This is the lower half of a clamp that holds a tilting shaft and shows its angle. A station has three, one for its camera cradle and two for its lights, so 450 a year.

It stands on a profile 40 mm wide with a slot 10 along its middle. Take that top face and centreline as datum. The Ø25 shaft crosses the profile 36 mm up. A separate cap, 64 mm long, closes over it; its two M6 screws are 44 mm apart and reach 14 mm into your part.

A pointer on the shaft's end turns 13.5 mm outboard of the centreline. Its tip is 31 mm from the axis and swings 30° either way from straight down. Inboard, a light's end face turns 15 mm from the centreline.

Fitters set the angle by hand, and it must then hold 7.5 N m. Somebody may also lean on the shaft with 300 N. Expect graphite dust.

The angle has to hold by friction and be readable, so the block is half a split clamp with a scale cut into its outer face. It is milled from 6061-T6 from three sides, engraved and anodised; 450 a year would hardly repay a casting tool.

The block ends 0.5 mm below the shaft's axis. With as much missing from the cap, a 1 mm gap lets the screws squeeze the shaft before the halves meet. At 4 kN a screw and a friction of 0.1 that holds 2 x 0.1 x 8,000 x 0.0125 = 20 N m.

A thickness of 25 mm leaves 1 mm to the pointer and 2.5 mm to the light. The tower is 64 mm long, like the cap. The foot's two M6 holes are 80 mm apart, so 12 mm washers clear the tower by 2 mm and a key reaches them with the cap on.

Thirteen ticks, 5° apart, cover the swing. They run from 29 to 35 mm from the axis, under the pointer's tip.

The part in CadQuery (millimetres):

```python
"""Scale block."""

import cadquery as cq

PIVOT_D = 25
PIVOT_H = 36
SPLIT_GAP = 1
BLOCK_L, BLOCK_T, BLOCK_FOOT, BLOCK_TOWER, BLOCK_HOLES = 100, 25, 12, 64, 80
CAP_HOLES = 44
CAP_THREAD = 16
SWING = 30
SCALE_R, SCALE_STEP, TICK_L, TICK_W, TICK_DEPTH = 32, 5, 6, 1, 0.3
PITCH = {3: 0.5, 4: 0.7, 5: 0.8, 6: 1, 8: 1.25, 10: 1, 12: 1, 16: 1.5}  # from M10 on, fine threads
CLEAR = {3: 3.4, 4: 4.5, 5: 5.5, 6: 6.6, 8: 9}


def tapped(part, d, depth):
    """Blind tapped holes at the current locations, drilled three pitches deeper."""
    return part.cboreHole(d - PITCH[d], d, depth, depth + 3 * PITCH[d])


def pair(apart, x=0, y=0):
    return [(x - apart / 2, y), (x + apart / 2, y)]


def both_sides(half):
    """An outline from its right half, which is listed upward."""
    return [*half, *[(-x, y) for x, y in reversed(half)]]


BLOCK_H = PIVOT_H - SPLIT_GAP / 2


def plain_block():
    bore = cq.Workplane("XZ").center(0, PIVOT_H).circle(PIVOT_D / 2).extrude(BLOCK_T, both=True)
    part = (
        cq.Workplane("XZ")
        .polyline(both_sides([(BLOCK_L / 2, 0), (BLOCK_L / 2, BLOCK_FOOT), (BLOCK_TOWER / 2, BLOCK_FOOT), (BLOCK_TOWER / 2, BLOCK_H)]))
        .close()
        .extrude(BLOCK_T / 2, both=True)
        .cut(bore)
        .copyWorkplane(cq.Workplane("XY", origin=(0, 0, BLOCK_FOOT)))
        .pushPoints(pair(BLOCK_HOLES))
        .hole(CLEAR[6])
        .copyWorkplane(cq.Workplane("XY", origin=(0, 0, BLOCK_H)))
        .pushPoints(pair(CAP_HOLES))
    )
    return tapped(part, 6, CAP_THREAD)


ticks = (
    cq.Workplane(cq.Plane(origin=(0, BLOCK_T / 2, PIVOT_H), xDir=(0, 0, -1), normal=(0, 1, 0)))
    .polarArray(SCALE_R, -SWING, 2 * SWING, 2 * SWING // SCALE_STEP + 1)
    .slot2D(TICK_L, TICK_W)
    .extrude(-TICK_DEPTH)
)

result = plain_block().cut(ticks)
```
